This is the chassis of a small servo: it holds the motor, angle sensor and gear axes. 30,000 a year, indoors.

Datum: case centre; z up from the servo's base.
- Covers meet it at z = 4 and at z = 25, where it is 40 x 19 mm; lower down, a 41 x 20 mm window limits it. Four 2 mm screws pass at x ±17.6, y ±7.1.
- Output gear, x = -10: 6 mm bore, z 26.5 to 29.5, pushing with 56 N.
- Sensor below it: 11 mm square, 6 high, bush 4 x 4.5 mm.
- Motor, x = 10, glued in: 16 x 17 mm, front at z = 21.6, boss 4.5 mm. Front holes of 2 and 1.6 mm at 45° and -90° on a 4.5 mm radius. Its pinion ends at z = 25.4.
- Hardened 1.5 mm pins at x = 1 (from z = 22.2) and x = 10 (from z = 28.2), up to 32 N at a foot.
- First gear, x = 1: 15.3 mm across, z 23.8 to 25, driven by the pinion. A 3.75 mm recess, 0.4 mm deep, in its underside takes a boss of the case.
- Second gear, x = 10: turns round a 7.4 mm hollow, resting at z = 30.4.
- Lead outlet 5.2 x 2.6 mm, at z = 4 on the output end. A circuit board rests against the case at z = 4.4.

Gear centres decide whether the train runs, so one moulding carries the lower ends of all three axes. PBT-GF30 is stiff and takes up little water, so the centres stay put.

A 1.4 mm deck with its top at z = 23.5 divides gears from motor. A hollow tower of 5.94 mm gives the output gear 0.06 mm of play, and the sensor's bush centres inside it. At the tower's foot, 56 N × 4.5 mm bends it by only 13 MPa.

The pin at x = 10 stands over the motor's pinion. A hood of 6.8 mm, which fits the second gear's hollow, therefore rises round the pinion, open toward the first gear, and holds the pin in a 2.2 mm deep socket. Both sockets are 1.485 mm for a press fit. After first shots the mould is corrected, until the sockets and the motor's hole each lie in a 0.1 mm position zone and the tower's diameter holds within 0.02 mm.

Two unlike pegs take the motor's torque and admit it one way round. The sensor sits between ribs, a hook and a screw boss. The walls lean 0.6° for release, so the case widens to 40.4 mm at its lower seam.

The model, in build123d:

```python
"""Middle case."""

import math
from collections import namedtuple
from build123d import *

LENGTH = 40
WIDTH = 19
CORNER_R = 1
LOWER_SEAM = 4
UPPER_SEAM = 25
CASE_WALL = 1.4
DECK_RIM = 1.55
DEEP_DRAFT = 0.6
SHUT_OFF = 5  # draft of windows and notches, where the mould's steel closes on steel
SKIRT, LIP_H, LIP_PLAY, LIP_LEAD = 0.6, 0.7, 0.05, 5  # stepped joints, with the lip's lead-in angle
INSIDE_R, ROOT_R, LEAD_IN, SMALL_LEAD_IN = 0.4, 0.3, 0.3, 0.15
LIP_END = 0.4
PLAY, SNUG, CLOSE = 0.15, 0.05, 0.03  # of a free, a locating and a close fit
FLARE = (UPPER_SEAM - LOWER_SEAM) * math.tan(math.radians(DEEP_DRAFT))  # the middle case widens so much a side toward its open end
OUTPUT_X = -10
SCREW_X = 17.6
SCREW_Y = 7.1
SCREW_HOLE = 2.4
PILOT = 1.75
POST_R = 2.1
LEDGE_R = 3.1
SCREWS = [(sx * SCREW_X, sy * SCREW_Y) for sx in (-1, 1) for sy in (-1, 1)]
Mesh = namedtuple("Mesh", "module teeth tips thickness backlash gaps")
MESH_1 = Mesh(0.3, (10, 50), (3.84, 15.27), 0.55, 0.3, (0.4, 0.4))
MESH_4 = Mesh(0.5, (14, 30), (7.85, 15.8), 0.66, 0.1, (0.3, 0.3))
CENTRE_X = OUTPUT_X + MESH_4.module * sum(MESH_4.teeth) / 2
MOTOR_X = CENTRE_X + MESH_1.module * sum(MESH_1.teeth) / 2
DECK, DECK_T, THRUST_D, THRUST_H = 23.5, 1.4, 3.6, 0.3
RIB, DECK_RIB_H = 1, 0.8
GEAR_GAP = 0.35
SPIGOT_H = 0.4  # the deck's thrust boss enters the first gear, and centres it until its pin is in
UNDER_DECK = DECK - DECK_T
FIRST_Z = DECK + THRUST_H
PIN_D, CENTRE_PIN_L, SHORT_PIN_L = 1.5, 15.8, 9.8
PIN_GRIP = 0.015
PIN_TOP = 38
HOOD_D, HOOD_WINDOW, HOOD_CEILING, HOOD_ROOF = 6.8, 1, 27.2, 1.2  # its wall ends HOOD_WINDOW past the motor's axis
HOOD_TOP = 30.4  # of the boss that carries the short pin
HUB_Z = 26.5
TOWER_PLAY = 0.06
TOWER_SEAT, TOWER_FOOT_D, TOWER_TOP = 6, 6.2, 29.5
TOWER_D = TOWER_SEAT - TOWER_PLAY
MOTOR_D = 16
MOTOR_L = 17
MOTOR_BOSS = 4.5
MOTOR_HOLES = [(2, 45), (1.6, -90), (1.6, 90)]
MOTOR_HOLE_R = 4.5
PEGS, PEG_H, PEG_PLAY = MOTOR_HOLES[:2], 1.2, 0.1  # two unlike pegs take its torque, and let it in one way round only
MOTOR_SEAT_D = 13.6
MOTOR_COLLAR_D = 6.2
MOTOR_SEAT_H = 0.5
CRADLE_H, CRADLE_T, CRADLE_X = 10, 1.1, 4.4  # its wings lie CRADLE_X from the motor's axis
MOTOR_Z = UNDER_DECK - MOTOR_SEAT_H
DECK_HOLE = MOTOR_BOSS + SNUG
POT_W, POT_H, POT_BUSH, POT_BUSH_L = 11, 6, 4, 4.5
POT_RIB_PITCH, POT_RIB_H, POT_GRIP = 8, 3, 0.04  # each rib's round nose crushes so much on its side
HOOK_W, HOOK_T, HOOK_BARB, HOOK_LAND, HOOK_HEAD, HOOK_WINDOW = 3, 0.8, 0.35, 0.3, 1.4, 1  # width and window at the barb
HOOK_ROOM = 0.2  # between the barb and the potentiometer's back, so that it always snaps over
POT_BOSS_D = 4
POT_SCREW_L = 6
POT_BOSS_H = POT_H - SNUG  # short, so that the screw's washer head bears on the potentiometer
POT_BACK = UNDER_DECK - POT_H
POT_SCREW_X = OUTPUT_X + (POT_W + POT_BOSS_D) / 2 + SNUG
HOOK_X = OUTPUT_X - POT_W / 2 - SNUG
BARB_Z = POT_BACK - HOOK_ROOM
BOARD_RIB_X, BOARD_RIB_Y, BOARD_RIB, BOARD_PLAY = -6, 7.2, (1.2, 2), 0.2  # the circuit board lies on two ribs, BOARD_PLAY off the motor and off the ledges in the bottom cover
BOARD_TOP = MOTOR_Z - MOTOR_L - BOARD_PLAY
NOTCH = (5.2, 2.6)
RELIEF_X = -(LENGTH / 2 + FLARE - CASE_WALL / 2)


def up(z):
    return Plane.XY.offset(z)


def down(z):
    return Plane((0, 0, z), x_dir=(1, 0, 0), z_dir=(0, 0, -1))


def polar(r, degrees):
    return r * math.cos(math.radians(degrees)), r * math.sin(math.radians(degrees))


def lean(height, degrees=DEEP_DRAFT):
    return height * math.tan(math.radians(degrees))


def at_height(solid, z):
    """The edges of a solid whose middle lies at height z."""
    return solid.edges().filter_by_position(Axis.Z, z - 0.01, z + 0.01)


def corners(plane, radius):
    """Four corner fields, each rounded about its screw and running out past both walls."""
    size = 4 * radius
    with BuildSketch(plane) as sketch:
        with GridLocations(2 * (SCREW_X + radius), 2 * (SCREW_Y + radius), 2, 2):
            RectangleRounded(size, size, radius)
    return sketch.sketch


def drafted(sketch, height, angle):
    """A sketch drawn along its normal, with walls that lean in by angle."""
    with BuildPart() as solid:
        for face in sketch.faces():
            with BuildPart() as one:
                extrude(face, height)
                if angle:
                    draft(one.faces().filter_by(Axis.Z, reverse=True), Plane(face), angle)
    return solid.part


def prism(plane, height, inset=0.0, angle=0, posts=None):
    """The case's outline, set in by inset and drawn from plane; with posts, less a corner post of that radius round each screw."""
    with BuildPart() as solid:
        with BuildSketch(plane, mode=Mode.PRIVATE) as outline:
            RectangleRounded(LENGTH - 2 * inset, WIDTH - 2 * inset, max(CORNER_R - inset, INSIDE_R))
        add(drafted(outline.sketch, height, angle))
        if posts:
            far_end = (down if plane.z_dir.Z > 0 else up)(plane.offset(height).origin.Z)
            add(drafted(corners(far_end, posts + lean(height, angle)), height, angle), mode=Mode.SUBTRACT)
    return solid.part


def room(plane, height, inset, angle, posts):
    """The hollow of a case part, open at plane, with its inside corners rounded."""
    with BuildPart() as hollow:
        add(prism(plane, height, inset, angle, posts))
        middle, far_end = (plane.offset(share * height).origin.Z for share in (0.5, 1))
        fillet([edge for edge in at_height(hollow, middle) if abs(abs(edge.center().X) - SCREW_X) > ROOT_R and abs(abs(edge.center().Y) - SCREW_Y) > ROOT_R], INSIDE_R)
        fillet(at_height(hollow, far_end), ROOT_R)
    return hollow.part


def turned(points):
    """A solid of revolution about z from its (radius, z) profile."""
    with BuildPart() as solid:
        with BuildSketch(Plane.XZ):
            Polygon(*points, align=None)
        revolve(axis=Axis.Z)
    return solid.part


def socket(d, mouth, floor, lead_in=SMALL_LEAD_IN, angle=0):
    """The room of a round hole from z = mouth to z = floor, with its lead-in."""
    inward = math.copysign(lead_in, floor - mouth)
    return turned([(0, mouth), (d / 2 + lead_in, mouth), (d / 2, mouth + inward), (d / 2 - lean(abs(floor - mouth), angle), floor), (0, floor)])


def cradle():
    """A curved wall round the motor's can, with a wing to each side wall."""
    radius = (MOTOR_D + PLAY) / 2
    with BuildPart() as wall:
        with Locations((0, 0, -CRADLE_H / 2)):
            Cone(radius + CRADLE_T - lean(CRADLE_H), radius + CRADLE_T, CRADLE_H)
        split(bisect_by=Plane.YZ.offset(-CRADLE_X - CRADLE_T / 2), keep=Keep.BOTTOM)
        with BuildSketch(down(0)):
            with Locations((-CRADLE_X, 0)):
                Rectangle(CRADLE_T, WIDTH - CASE_WALL / 2, align=(Align.MAX, Align.CENTER))
        extrude(amount=CRADLE_H, taper=DEEP_DRAFT)
        with Locations((0, 0, -CRADLE_H / 2)):
            Cone(radius + lean(CRADLE_H), radius, CRADLE_H, mode=Mode.SUBTRACT)
    return wall.part


def hood_room():
    """The motor's centring hole, which rises into the hood as a cone and opens its window."""
    r = DECK_HOLE / 2
    return turned([(0, MOTOR_Z), (r + LEAD_IN, MOTOR_Z), (r, MOTOR_Z + LEAD_IN), (r, DECK), (r - lean(HOOD_CEILING - DECK, SHUT_OFF), HOOD_CEILING), (0, HOOD_CEILING)])


def hook_wedge(profile):
    """An (x, z) profile drawn across the case; it is HOOK_W wide at the barb and widens toward the deck."""
    with BuildPart() as wedge:
        with BuildSketch(Plane.XZ):
            Polygon(*profile, align=None)
        extrude(amount=WIDTH / 2, both=True)
        low, high = BARB_Z - 2 * HOOK_HEAD, UPPER_SEAM
        with BuildSketch(Plane.YZ):
            Polygon(*[(side * (HOOK_W / 2 + lean(z - BARB_Z, SHUT_OFF)), z) for side, z in ((-1, low), (1, low), (1, high), (-1, high))], align=None)
        extrude(amount=LENGTH, both=True, mode=Mode.INTERSECT)
    return wedge.part


def hook():
    """A snap hook that catches the potentiometer's back, opposite its screw."""
    root, barb, tip = HOOK_X - lean(UNDER_DECK - BARB_Z), HOOK_X + SNUG + HOOK_BARB, BARB_Z - HOOK_HEAD
    return hook_wedge([(root, UNDER_DECK), (root - HOOK_T, UNDER_DECK), (HOOK_X - HOOK_T + lean(HOOK_HEAD), tip), (HOOK_X - PLAY, tip),
                       (barb, BARB_Z - HOOK_LAND), (barb, BARB_Z), (HOOK_X, BARB_Z)])


def hook_window():
    """The window in the deck through which the hook's barb is formed."""
    depth = DECK - BARB_Z
    return hook_wedge([(HOOK_X, BARB_Z), (HOOK_X + HOOK_WINDOW, BARB_Z), (HOOK_X + HOOK_WINDOW + lean(depth, SHUT_OFF), DECK), (HOOK_X - lean(depth), DECK)])


def relief_notch():
    with BuildPart() as notch:
        with BuildSketch(up(LOWER_SEAM - LIP_H)):
            with Locations((RELIEF_X, 0)):
                Rectangle(3 * CASE_WALL, NOTCH[0] + 2 * lean(NOTCH[1] / 2 + LIP_H, SHUT_OFF))
        extrude(amount=NOTCH[1] + LIP_H, taper=SHUT_OFF)
    return notch.part


with BuildPart() as case:
    # shell, with a locating lip at each seam
    add(prism(up(LOWER_SEAM), UPPER_SEAM - LOWER_SEAM, -FLARE, DEEP_DRAFT))
    add(prism(up(UPPER_SEAM), LIP_H, SKIRT + LIP_PLAY, LIP_LEAD, POST_R + LIP_END))
    add(prism(down(LOWER_SEAM), LIP_H, SKIRT + LIP_PLAY - FLARE, LIP_LEAD, LEDGE_R + LIP_END))
    add(prism(up(DECK), UPPER_SEAM + LIP_H - DECK, DECK_RIM, posts=POST_R), mode=Mode.SUBTRACT)
    add(room(up(LOWER_SEAM - LIP_H), UNDER_DECK - LOWER_SEAM + LIP_H, CASE_WALL - FLARE, DEEP_DRAFT, POST_R), mode=Mode.SUBTRACT)
    # on the deck: output tower with its ribs, thrust boss, and the hood that carries the short pin
    with Locations((OUTPUT_X, 0, 0)):
        add(turned([(0, DECK), (TOWER_FOOT_D / 2, DECK), (TOWER_FOOT_D / 2, HUB_Z - GEAR_GAP - PLAY), (TOWER_D / 2, HUB_Z - GEAR_GAP),
                    (TOWER_D / 2, TOWER_TOP - LEAD_IN), (TOWER_D / 2 - LEAD_IN, TOWER_TOP), (0, TOWER_TOP)]))
    with BuildSketch(up(DECK)):
        with Locations((OUTPUT_X, 0)):
            Rectangle(RIB, WIDTH - CASE_WALL)
    extrude(amount=DECK_RIB_H)
    with BuildSketch(up(DECK)):
        with Locations((CENTRE_X, 0)):
            Circle(THRUST_D / 2)
    extrude(amount=THRUST_H + SPIGOT_H)
    with BuildSketch(up(DECK)):
        with Locations((MOTOR_X, 0)):
            Circle(HOOD_D / 2)
        with Locations((MOTOR_X - HOOD_WINDOW, 0)):
            Rectangle(HOOD_D, HOOD_D, align=(Align.MAX, Align.CENTER), mode=Mode.SUBTRACT)
    extrude(amount=HOOD_CEILING + HOOD_ROOF - DECK, taper=DEEP_DRAFT)
    with BuildSketch(up(HOOD_CEILING)):
        with Locations((MOTOR_X, 0)):
            Circle(THRUST_D / 2)
    extrude(amount=HOOD_TOP - HOOD_CEILING)
    # under the deck: motor seat, pegs and cradle
    with BuildSketch(down(UNDER_DECK)):
        with Locations((MOTOR_X, 0)):
            Circle(MOTOR_SEAT_D / 2)
            Circle(MOTOR_SEAT_D / 2 - RIB, mode=Mode.SUBTRACT)
            Circle(MOTOR_COLLAR_D / 2)
        with Locations((CENTRE_X + RIB / 2, 0)):
            SlotOverall(THRUST_D + 2 * RIB, THRUST_D)
    extrude(amount=MOTOR_SEAT_H)
    for d, angle in PEGS:
        x, y = polar(MOTOR_HOLE_R, angle)
        r, tip = (d - PEG_PLAY) / 2, MOTOR_Z - PEG_H
        with Locations((MOTOR_X + x, y, 0)):
            add(turned([(0, UNDER_DECK), (r, UNDER_DECK), (r, tip + LEAD_IN), (r - LEAD_IN, tip), (0, tip)]))
    with Locations((MOTOR_X, 0, UNDER_DECK)):
        add(cradle())
    # ribs that key the potentiometer, its hook and screw boss, and the ribs that the board lies on
    nose, heel = POT_W / 2 - POT_GRIP, WIDTH / 2 - CASE_WALL / 4
    with BuildSketch(down(UNDER_DECK), mode=Mode.PRIVATE) as keys:
        with Locations((OUTPUT_X, 0)):
            with GridLocations(POT_RIB_PITCH, nose + heel, 2, 2):
                SlotOverall(heel - nose, RIB, rotation=90)
    add(drafted(keys.sketch, POT_RIB_H, DEEP_DRAFT))
    add(hook())
    add(hook_window(), mode=Mode.SUBTRACT)
    with Locations((POT_SCREW_X, 0, UNDER_DECK - POT_BOSS_H / 2)):
        Cone(POT_BOSS_D / 2 - lean(POT_BOSS_H), POT_BOSS_D / 2, POT_BOSS_H)
    with BuildSketch(down(UNDER_DECK)):
        with Locations((BOARD_RIB_X, 0)):
            with GridLocations(0, 2 * BOARD_RIB_Y + BOARD_RIB[1], 1, 2):
                Rectangle(*BOARD_RIB)
    extrude(amount=UNDER_DECK - BOARD_TOP, taper=DEEP_DRAFT)
    # holes, and the notch for the strain relief
    with Locations((OUTPUT_X, 0, 0)):
        add(socket(POT_BUSH + CLOSE + 2 * lean(POT_BUSH_L), UNDER_DECK, TOWER_TOP, LEAD_IN, DEEP_DRAFT), mode=Mode.SUBTRACT)
    with Locations((MOTOR_X, 0, 0)):
        add(hood_room(), mode=Mode.SUBTRACT)
        add(socket(PIN_D - PIN_GRIP, HOOD_TOP, PIN_TOP - SHORT_PIN_L, LEAD_IN), mode=Mode.SUBTRACT)
    with Locations((CENTRE_X, 0, 0)):
        add(socket(PIN_D - PIN_GRIP, FIRST_Z + SPIGOT_H, PIN_TOP - CENTRE_PIN_L, LEAD_IN), mode=Mode.SUBTRACT)
    with Locations((POT_SCREW_X, 0, 0)):
        add(socket(PILOT, UNDER_DECK - POT_BOSS_H, POT_BACK + POT_SCREW_L + 2 * LEAD_IN, SMALL_LEAD_IN, DEEP_DRAFT), mode=Mode.SUBTRACT)
    with Locations(*SCREWS):
        for seam in (LOWER_SEAM, UPPER_SEAM):
            add(socket(SCREW_HOLE, seam, (LOWER_SEAM + UPPER_SEAM) / 2, SMALL_LEAD_IN, DEEP_DRAFT), mode=Mode.SUBTRACT)
    add(relief_notch(), mode=Mode.SUBTRACT)

result = case.part
```
